- A dog crate's end panel swings up from inside and must be caught at its sides. This part sits on the long wall and catches it.
- Datum: the axis of the panel's vertical side wire, 4 mm thick, once it is home. "Out" is sideways, away from the crate; "back" is along the wall, toward its middle.
- The wall's vertical frame wire, 4 mm: 8 mm out, 10.5 mm back.
- Two wall uprights, 2.2 mm: 10.8 mm out, 44.75 and 75.25 mm back.
- The panel wire arrives from the back. It must be stopped there, and the wall must not spread away from it.
- Load: 50 N from the panel, away from the crate's middle.
- The dog can touch it; urine and washing.
- Eight a crate, 400,000 a year.

The catch has to stop the panel wire in one direction and hold the wall in another, so it curls round the wire: across its front, then back along its inner side. The lip runs 6 mm past the wire's axis, with 0.3 mm of play.

A hairpin of 2.5 mm steel wire does this with two legs 15 mm apart. Its closed end forms the lip, so the dog meets a loop and no wire ends. Each leg takes 25 N at a lever of 10.95 mm: 274 N·mm, or 178 MPa against a yield of 355.

Both legs are welded to the frame wire and to the two uprights. The uprights' outer faces stand 1.9 mm further out than the frame's, so each leg has a joggle of that depth between them and touches all three. The legs end 3 mm past the second upright's axis.

It is formed on a wire bender and plated with the wall.

The model, in CadQuery:

```python
"""Side hook. Welded on two uprights and the wall frame, it curls round the end frame, on whose axis its origin lies."""

import math

import cadquery as cq

FRAME = 4
FILL = 2.2
HOOK_D = 2.5
SINK = 0.3
HOOK_TOUCH = (FRAME + HOOK_D) / 2
TIP, CHAMFER = 1.5, 0.3  # a leg runs twice TIP past the second upright's axis, and its end is chamfered
CORNER, BEND, HOOK_BEND = 6, 4, 3.5  # centre-line radii of the joggle, of the turn across the panel wire's front and of the lip's bends
PLAY = 0.3
LENGTH = 587
WALL_X = 225
PITCH = 30.5
WIRE_Y = [(n - 8.5) * PITCH for n in range(18)]
END_OUT, END_PITCH = 10.5, 31
END_X, END_Y = 7 * END_PITCH, LENGTH / 2 + END_OUT
HOOK_LIP = 6
HAIRPIN_W = 15


def centre_line(points, radii):
    """Polyline through the points, with an arc of its own radius at each inner one."""
    points = [cq.Vector(*p) for p in points]
    edges, start = [], points[0]
    for before, corner, after, radius in zip(points, points[1:], points[2:], radii):
        back, ahead = (before - corner).normalized(), (after - corner).normalized()
        reach = radius / math.tan(back.getAngle(ahead) / 2)
        arc_start, arc_end = corner + back * reach, corner + ahead * reach
        edges.append(cq.Edge.makeLine(start, arc_start))
        edges.append(cq.Edge.makeTangentArc(arc_start, back * -1, arc_end))
        start = arc_end
    edges.append(cq.Edge.makeLine(start, points[-1]))
    return cq.Wire.assembleEdges(edges)


def hairpin(half, radii):
    """Two legs of hook wire, one over the other, that are joined at their last points."""
    points = [(*p, HAIRPIN_W / 2) for p in half] + [(*p, -HAIRPIN_W / 2) for p in half[::-1]]
    path = centre_line(points, radii + radii[::-1])
    return (
        cq.Workplane("XZ", origin=points[0])
        .circle(HOOK_D / 2)
        .sweep(path)
        .faces("%PLANE")
        .edges()
        .chamfer(CHAMFER)
    )


on_frame, around = WALL_X + HOOK_TOUCH - SINK - END_X, HOOK_TOUCH + PLAY
on_mesh = on_frame + FILL - SINK
tail, joggle = END_Y - WIRE_Y[-2] + 2 * TIP, END_OUT + PITCH / 2
half = [(on_mesh, tail), (on_mesh, joggle + BEND), (on_frame, joggle - BEND), (on_frame, -around), (-around, -around), (-around, HOOK_LIP)]

result = hairpin(half, [CORNER, CORNER, BEND, HOOK_BEND, HOOK_BEND])
```
